Please design the end cap for the air side of a hanging ionizing bar; 3,000 a year, V-0 plastic, wiped clean, 0 to 40 °C.

Datum: x = 0 at the housing's lower end, outwards; z = 0 at its underside; y = 0 in its middle.
- The housing has 2 mm walls and a 3.4 mm floor. Its inside is 23 mm wide at the floor and 26 mm from z = 23. It is 27 mm wide at z = 0 and 30 mm from z = 23, with a round crown centred at z = 46. It ends at x = 0 below z = 23 and at x = 13 above z = 30, with a slope between. A groove 1.4 mm wide and 0.7 mm deep runs along each side at z = 45.7, and should run on over the cap.
- The chassis offers two screw bosses, faces at x = 7, y = ±7.5, z = 23.5, for 2.5 × 10 mm tapping screws with 4.8 mm heads.
- The air fitting's 14 mm release ring is centred at z = 13, with its front at x = 28. A finger pushes it in by 1 mm.
- A bracket bears on the end at x = 28. Its M4 screw, at z = 53, carries half of 1.1 kg.

The cap closes a stepped housing end, reaches inwards to two bosses and carries the bar on one screw. That is a hollow shell with internal posts, so I mould it in ABS V0 with 2 mm walls, 1° of draft outside and 0.6° in the bores.

The shell follows the housing's outline and stands 0.3 to 1 mm proud at the joint, which hides small mismatches. The side groove runs on over it only 0.4 mm deep, and widens from 1.1 mm at the joint to 1.4 mm at the end so that the mould can draw off. Five ribs reach 3 mm into the housing with 0.15 mm of play and centre the cap.

Two hollow posts run from the end wall to x = 7. Each has a 2 mm floor under the screw head, so 8 mm of the screw enters the chassis. The 5.2 mm counterbores open at the end face for the driver.

The bracket screw needs a metal thread: a 9 mm boss takes a brass M4 insert, 8 mm long, in a 5 mm hole. The air hole is 14.6 mm, 0.3 mm clear round the release ring, and its mouth is countersunk to 15.6 mm for the finger.

The part in FreeCAD (millimetres):

```python
"""Inlet cap. Heights count from 11 mm below the housing's underside, so z = 11 here is the brief's z = 0."""

import math
import FreeCAD as App
import Part
from FreeCAD import Vector

LENGTH, WIDTH, TOP, WALL = 1080, 30, 72, 2
DRAFT = 1
BORE_DRAFT = 0.6
PLAY = 0.3
FOOT_WIDTH = 27
FOOT_R = 2
WAIST_Z = 34
CROWN_Z = TOP - WIDTH / 2
GROOVE_Z, GROOVE_WIDTH, GROOVE_DEPTH = 56.7, 1.4, 0.7
FLOOR_Z = 14.4
RIB = 1.5
CAP_SHORT, CAP_LONG, CAP_BOTTOM, CAP_PROUD, CAP_EDGE_R = 15, 28, 10, 0.5, 1.5
STEP_LOW_Z, STEP_HIGH_Z, STEP_R = 34, 41, 5
STEP_X, END_X = LENGTH / 2 - CAP_LONG, LENGTH / 2 - CAP_SHORT
AIR_Z, AIR_HOLE_D, AIR_MOUTH_D = 24, 14.6, 15.6
MOUNT_Z, BLOCK_SCREWS = 64, [(-7.5, 34.5), (7.5, 34.5)]
COUNTERBORE_D = 5.2
MOUNT_D = 5
MOUNT_LENGTH = 8
MOUNT_BOSS_D = 9
CAP_FLOOR_Z = 12.2
CAP_BOSS_D = 7.6
CAP_CLEAR_D = 2.9
NIB, NIB_REACH, NIB_WIDTH, NIB_PLAY, NIB_LOW_Z = 1, 3, 3, 0.15, 17  # ribs that centre a cap in the housing
DUCT_RIGHT = 507
BLOCK_LENGTH = 12
INLET_X = DUCT_RIGHT + BLOCK_LENGTH
LEAD_IN = 0.8
X_AXIS = Vector(1, 0, 0)


def lean(height, angle=DRAFT):
    return height * math.tan(math.radians(angle))


def prism(points, along):
    return Part.Face(Part.makePolygon(points + [points[0]])).extrude(along)


def drafted(grow, bottom, corner, height, edge_r):
    """The bar's section drawn out along x with draft, its far end rounded by edge_r."""
    near = bar_outline(grow, bottom, corner)
    far = bar_outline(grow, bottom, corner, height, lean(height))
    body = Part.makeLoft([near, far], True, True)
    end = [e for e in body.Edges if all(abs(v.X - height) < 1e-4 for v in e.Vertexes)]
    return body.makeFillet(edge_r, end)


def bar_outline(grow, bottom, corner, x=0, inset=0):
    """The bar's section: round crown, upright flanks, and a foot that narrows."""
    half, foot = WIDTH / 2 + grow, FOOT_WIDTH / 2 + grow
    slope = math.atan2(half - foot, WAIST_Z - bottom)
    # the foot's corner arcs keep their centres when the section is inset
    centre_y = foot - corner * (1 - math.sin(slope)) / math.cos(slope)
    centre_z = bottom + corner
    half, radius = half - inset, corner - inset
    waist = WAIST_Z + inset * math.tan(slope / 2)
    angles = (-slope, -(math.pi / 2 + slope) / 2, -math.pi / 2)
    arc = [(centre_y + radius * math.cos(a), centre_z + radius * math.sin(a)) for a in angles]
    right = [Vector(x, y, z) for y, z in arc]
    left = [Vector(x, -y, z) for y, z in arc]
    crown_right, crown_left = Vector(x, half, CROWN_Z), Vector(x, -half, CROWN_Z)
    waist_right, waist_left = Vector(x, half, waist), Vector(x, -half, waist)
    curves = [
        Part.Arc(crown_right, Vector(x, 0, CROWN_Z + half), crown_left),
        Part.LineSegment(crown_left, waist_left),
        Part.LineSegment(waist_left, left[0]),
        Part.Arc(left[0], left[1], left[2]),
        Part.LineSegment(left[2], right[2]),
        Part.Arc(right[2], right[1], right[0]),
        Part.LineSegment(right[0], waist_right),
        Part.LineSegment(waist_right, crown_right),
    ]
    return Part.Wire([c.toShape() for c in curves])


def cap_side():
    """All that lies on a cap's side of the stepped joint; x = 0 at the step."""
    step, far = CAP_LONG - CAP_SHORT, 2 * TOP
    joint = [(0, -far), (far, -far), (far, far), (step, far), (step, STEP_HIGH_Z), (0, STEP_LOW_Z)]
    side = prism([Vector(x, -far, z) for x, z in joint], Vector(0, 2 * far, 0))
    corner = [e for e in side.Edges if e.CenterOfMass.distanceToPoint(Vector(0, 0, STEP_LOW_Z)) < 0.01]
    return side.makeFillet(STEP_R, corner)


def cap_nib(joint, wall):
    """A rib along a cap's wall, whose end reaches past the joint into the housing; the housing's inner face lies at y = wall."""
    floor, tip, inner, outer = CAP_LONG - WALL, joint - NIB_REACH, wall - NIB_WIDTH, wall - NIB_PLAY
    grow = lean(floor - tip, BORE_DRAFT)
    plan = [(tip, inner), (floor, inner - grow), (floor, wall + 0.7), (joint + PLAY, wall + 0.7), (joint + PLAY, outer),
            (tip + RIB, outer), (tip, outer - LEAD_IN)]
    front = [(tip, -NIB / 2), (floor, -NIB / 2 - grow), (floor, NIB / 2 + grow), (tip, NIB / 2)]
    nib = prism([Vector(x, y, -NIB) for x, y in plan], Vector(0, 0, 2 * NIB))
    return nib.common(prism([Vector(x, -WIDTH, z) for x, z in front], Vector(0, 2 * WIDTH, 0)))


def groove_section(side, x):
    y = side * (WIDTH / 2 + CAP_PROUD + GROOVE_DEPTH - lean(x))
    dy = (4 * GROOVE_DEPTH - 2 * PLAY) / 2
    dz = (GROOVE_WIDTH - 2 * lean(CAP_LONG - x, BORE_DRAFT)) / 2
    corners = [(-dy, -dz), (dy, -dz), (dy, dz), (-dy, dz), (-dy, -dz)]
    return Part.makePolygon([Vector(x, y + v, GROOVE_Z + w) for v, w in corners])


def cap_shell(block_x):
    """An end cap without its port; x = 0 at the step, and the screw posts meet the chassis's bosses at block_x."""
    floor, socket = CAP_LONG - WALL, MOUNT_LENGTH + 1
    foot = FOOT_WIDTH / 2 + (WIDTH - FOOT_WIDTH) / 2 * (NIB_LOW_Z - FLOOR_Z) / (WAIST_Z - FLOOR_Z)
    nibs = [(cap_nib(END_X - STEP_X, WIDTH / 2 - WALL), CROWN_Z, (20, 90, 160)), (cap_nib(0, foot - WALL), NIB_LOW_Z, (0, 180))]

    cap = drafted(CAP_PROUD, CAP_BOTTOM, FOOT_R + CAP_PROUD, CAP_LONG, CAP_EDGE_R)
    cap = cap.cut(drafted(CAP_PROUD - WALL, CAP_FLOOR_Z, CAP_EDGE_R, floor, 0.6))
    cap = cap.common(cap_side())
    for side in (-1, 1):  # the housing's side line runs on over the cap
        cap = cap.cut(Part.makeLoft([groove_section(side, x) for x in (0, CAP_LONG)], True))

    added, removed = [], []
    for nib, z, angles in nibs:
        for angle in angles:
            added.append(nib.rotated(Vector(0, 0, 0), X_AXIS, angle).translated(Vector(0, 0, z)))
    for y, z in BLOCK_SCREWS:
        added.append(Part.makeCone(CAP_BOSS_D / 2, CAP_BOSS_D / 2 + lean(floor - block_x), floor - block_x,
                                   Vector(block_x, y, z), X_AXIS))
        removed.append(Part.makeCone(COUNTERBORE_D / 2, COUNTERBORE_D / 2 + lean(floor, BORE_DRAFT), floor,
                                     Vector(block_x + WALL, y, z), X_AXIS))
        removed.append(Part.makeCylinder(CAP_CLEAR_D / 2, WALL, Vector(block_x, y, z), X_AXIS))
    added.append(Part.makeCone(MOUNT_BOSS_D / 2, MOUNT_BOSS_D / 2 + lean(socket), socket,
                               Vector(floor - socket, 0, MOUNT_Z), X_AXIS))
    taper = lean(socket / 2, BORE_DRAFT)
    removed.append(Part.makeCone(MOUNT_D / 2 - taper, MOUNT_D / 2 + taper, socket,
                                 Vector(CAP_LONG - socket, 0, MOUNT_Z), X_AXIS))
    for shape in added:
        cap = cap.fuse(shape)
    cap = cap.removeSplitter()
    for shape in removed:
        cap = cap.cut(shape)
    return cap


cap = cap_shell(INLET_X - STEP_X)
sink = (AIR_MOUTH_D - AIR_HOLE_D) / 2
cap = cap.cut(Part.makeCylinder(AIR_HOLE_D / 2, WALL, Vector(CAP_LONG - WALL, 0, AIR_Z), X_AXIS))
cap = cap.cut(Part.makeCone(AIR_HOLE_D / 2, AIR_MOUTH_D / 2, sink, Vector(CAP_LONG - sink, 0, AIR_Z), X_AXIS))

result = cap.removeSplitter()
Part.show(result)
```
